An operator's screen hangs from the end of a swinging arm. We need the upright piece between the arm and the swivel flange above the screen.

Datum: the mouth of the arm's socket, which opens downward. The socket is 80.4 mm square with 8.5 mm corner radii and 70 mm deep. Two M6 screws come through one of its walls, 20 and 50 mm above the mouth, and reach 6.7 mm into the socket. The swivel flange is a mild steel disc, 158 mm across, whose top lies 225 mm below the mouth; it has a 50 mm hole for the screen's cables, which run up inside. The screen weighs about 16 kg, and somebody may pull on it sideways with 300 N, 480 mm below the mouth. It must not visibly give. Dry room, bare hands, painted like the rest. 30 a year.

Stock square tube suits the socket by its nominal size: 80 mm outside with 9 mm corners, which leaves 0.4 mm of play. But hot-finished tube may come 1% over, at 80.8 mm, and then it doesn't go in. So the top 70 mm of every tube is milled to 79 mm each way, just under the 79.2 mm of tube that comes 1% under. Only the three walls without threads are milled, the two that face each other equally, so the screws stay in the middle. Milling the walls doesn't reach the middle of the corners, and those of 80.8 mm tube would still jam in the socket's. So on tube over 80.5 mm all four corners there are rounded anew, to 9 mm between the finished walls, and on any other tube each corner that is sharper than 9 mm. That length stays unpainted. I saw it from S235, which welds to the flange, 225 + 70 = 295 mm long.

Strength isn't the question. The pull makes 300 N × 0.48 m = 144 N m, and even the milled section of about 34 cm³ sees under 5 MPa, so it stays stiff. The 6 mm wall is there for the threads. The arm's two M6 screws go straight into it, 245 and 275 mm from the lower end, with one full diameter of engagement, so no nuts have to be held inside the tube. They draw the tube against the socket's wall, which takes out the play in that direction only. Crosswise their friction holds some 40 N m of the 144, so even a plain 80 mm tube would rock by 0.4 mm in 70, and the screen by 0.4 × 480 / 70 = 2.7 mm, which shows. So both sides next to the threaded wall have a steel shim of 60 x 70 mm glued on. The two are equally thick, as the milled top has 80.4 - 79 = 1.4 mm of play, and a shim on one side only would push it 0.7 mm off the screws, whose holes allow 0.3 mm. Together, with their glue, they fill the play measured there to within 0.05 mm, which makes each 0.675 mm thick in a socket of 80.4 mm; that leaves 0.3 mm at the screen.

The inside is 68 mm square, so the cables from the 50 mm hole pass freely.

CAD program (FreeCAD, mm):

```python
"""Drop tube. z = 0 is its lower end, on the flange, 225 mm below the socket's mouth; the screws come from +y."""

import FreeCAD as App
import Part
from FreeCAD import Vector

ARM_TOP = 2117
TUBE = 80
TUBE_WALL = 6
TUBE_R = 9
TUBE_TOP = 79  # milled to this in the socket, as tube of 80 comes between 79.2 and 80.8
END_ELBOW = (140, 200)
SOCKET = 70
SOCKET_SCREWS = (20, 50)
SHIM = (60, 0.675)  # width, and thickness with its glue; the pair fills the socket to within 0.05
PENDANT_TOP = 1670
SWIVEL = (158, 20)
SLIP_WASHER = 2


def prism(wide, r, long):
    box = Part.makeBox(wide, wide, long, Vector(-wide / 2, -wide / 2, 0))
    uprights = [e for e in box.Edges if e.BoundBox.ZLength > long / 2]
    return box.makeFillet(r, uprights)


DROP_FOOT = PENDANT_TOP + SLIP_WASHER + SWIVEL[1]
DROP_LONG = ARM_TOP - END_ELBOW[1] + SOCKET - DROP_FOOT
DROP_SCREWS = [DROP_LONG - SOCKET + u for u in SOCKET_SCREWS]

tube = prism(TUBE, TUBE_R, DROP_LONG)
tube = tube.cut(prism(TUBE - 2 * TUBE_WALL, TUBE_R - TUBE_WALL, DROP_LONG))
holes = [Part.makeCylinder(6 / 2, TUBE, Vector(0, 0, z), Vector(0, 1, 0)) for z in DROP_SCREWS]
tube = tube.cut(holes)

# In the socket the three walls without threads are milled, and the two sides next to the threads carry a glued shim each.
mouth, half = DROP_LONG - SOCKET, TUBE_TOP / 2
milled = [(half, -TUBE / 2), (-half - TUBE, -TUBE / 2), (-TUBE / 2, -TUBE / 2 - TUBE_TOP)]
tube = tube.cut([Part.makeBox(TUBE, TUBE, SOCKET, Vector(x, y, mouth)) for x, y in milled])
wide, thick = SHIM
tube = tube.fuse([Part.makeBox(thick, wide, SOCKET, Vector(x, -wide / 2, mouth)) for x in (half, -half - thick)])

result = tube
Part.show(result)
```
